A screwed metal lid closes the terminal box of a servo drive, and its joint has to keep out dust and splashes (IP54). Datum: the joint's front edge and centreline.

- Joint: 57.2 mm wide, 64.7 mm long. Housing walls: 5 mm at front and left, 2.8 mm at right, 7.3 mm at the rear. A post fills each front corner round the screw: on the right it reaches 7.3 mm back and 5.3 to 7.3 mm in, on the left its inner face slants from 7.8 mm in to 7.8 mm back.
- Screws at ±25.1 mm, 3.5 and 61.2 mm back. The lid rests on a 1 mm outer rim and on pads of 2.4 mm radius round them. Elsewhere the gap is 1.4 mm.
- Two rubber plates cross the joint, in the front and left walls, 44 mm wide and 1.5 to 3.5 mm in from the outside. They stand 0.2 mm proud and mustn't be pushed down. Over 41 mm of each plate's width the wall is open before and behind it.
- The fitter opens the lid on site; the seal has to stay with it.
- 10,000 a year.

With only four screws and soft rubber in the joint, the seal has to be weak. Closed-cell sponge, 2 mm thick, is squeezed by 30% in the 1.4 mm gap and presses with about 0.06 MPa. About 490 of the ring's 670 mm² bear on metal or rubber, so that is about 30 N, or 7 N a screw. It also yields over the plates' 0.2 mm step.

The ring is 3.2 mm wide and starts 1.15 mm from the outside, so it covers the rubber plates' full 2 mm. On the 2.8 mm wall only about 1.6 mm of it bears.

At each corner the ring passes inside the screw, so a leak along the thread stays outside. It is about 2.6 mm wide there, of which only 1.3 mm bears at the two right-hand corners, the narrowest places.

One face is self-adhesive and holds it in the lid. A steel-rule die cuts it from sheet.

CAD program (build123d, mm):

```python
"""Lid gasket. The origin lies on the centreline, 19.5 mm behind the joint's front edge; y runs rearward, and the top, at z = 2, sticks to the lid."""

from math import copysign
from build123d import *

WIDTH = 57.2
OVERHANG, HOUSING_L = 19.5, 45.2
LID_SCREW_IN = 3.5
LID_HOLES = [(x * (WIDTH / 2 - LID_SCREW_IN), y) for y in (LID_SCREW_IN - OVERHANG, HOUSING_L - LID_SCREW_IN) for x in (-1, 1)]
RIM, GASKET_W, GASKET_PLAY, SCREW_PAD_R, SCREW_SEAL_R = 1, 3.2, 0.15, 2.4, 5.2
SPONGE_T = 2


def patch(x0, y0, x1, y1, radius=0):
    """A rectangle from corner to corner."""
    with BuildSketch() as sketch:
        with Locations(((x0 + x1) / 2, (y0 + y1) / 2)):
            Rectangle(abs(x1 - x0), abs(y1 - y0))
        if radius:
            fillet(sketch.vertices(), radius)
    return sketch.sketch


def corner_notches(holes, radius, low, high=None):
    """A notch round each screw, open to the side, and to the end too where the screw stands at y = low or high."""
    return [patch(x - copysign(radius, x), y - radius - 10 * (y == low), x + copysign(10, x), y + radius + 10 * (y == high), radius - 0.1) for x, y in holes]


def sealed_opening(start, end, holes):
    """The inner edge of a cover's gasket, which passes inside the screws."""
    inset = RIM + GASKET_PLAY + GASKET_W
    with BuildSketch() as sketch:
        add(patch(inset - WIDTH / 2, start + inset, WIDTH / 2 - inset, end - inset))
        with Locations(*[Pos(x, y) * Rot(0, 0, 180 * (x < 0)) for x, y in holes]):
            Circle(SCREW_SEAL_R, mode=Mode.SUBTRACT)
        fillet(sketch.vertices(), 1)
    return sketch.sketch


def gasket_bed(start, end, holes, high, inset=0):
    """What lies inside a cover's rim and the solid pads under its screws."""
    edge = RIM + inset
    with BuildSketch() as sketch:
        add(patch(edge - WIDTH / 2, start + edge, WIDTH / 2 - edge, end - edge, 2))
        add(corner_notches(holes, SCREW_PAD_R + inset, holes[0][1], high), mode=Mode.SUBTRACT)
    return sketch.sketch


LID_JOINT = (-OVERHANG, HOUSING_L, LID_HOLES, LID_HOLES[-1][1])


def cover_gasket(start, end, holes, high):
    """Closed-cell sponge, self-adhesive on the side that lies in the bed."""
    with BuildPart() as part:
        with BuildSketch():
            add(gasket_bed(start, end, holes, high, GASKET_PLAY))
            add(sealed_opening(start, end, holes), mode=Mode.SUBTRACT)
        extrude(amount=SPONGE_T)
    return part.part


result = cover_gasket(*LID_JOINT)
```
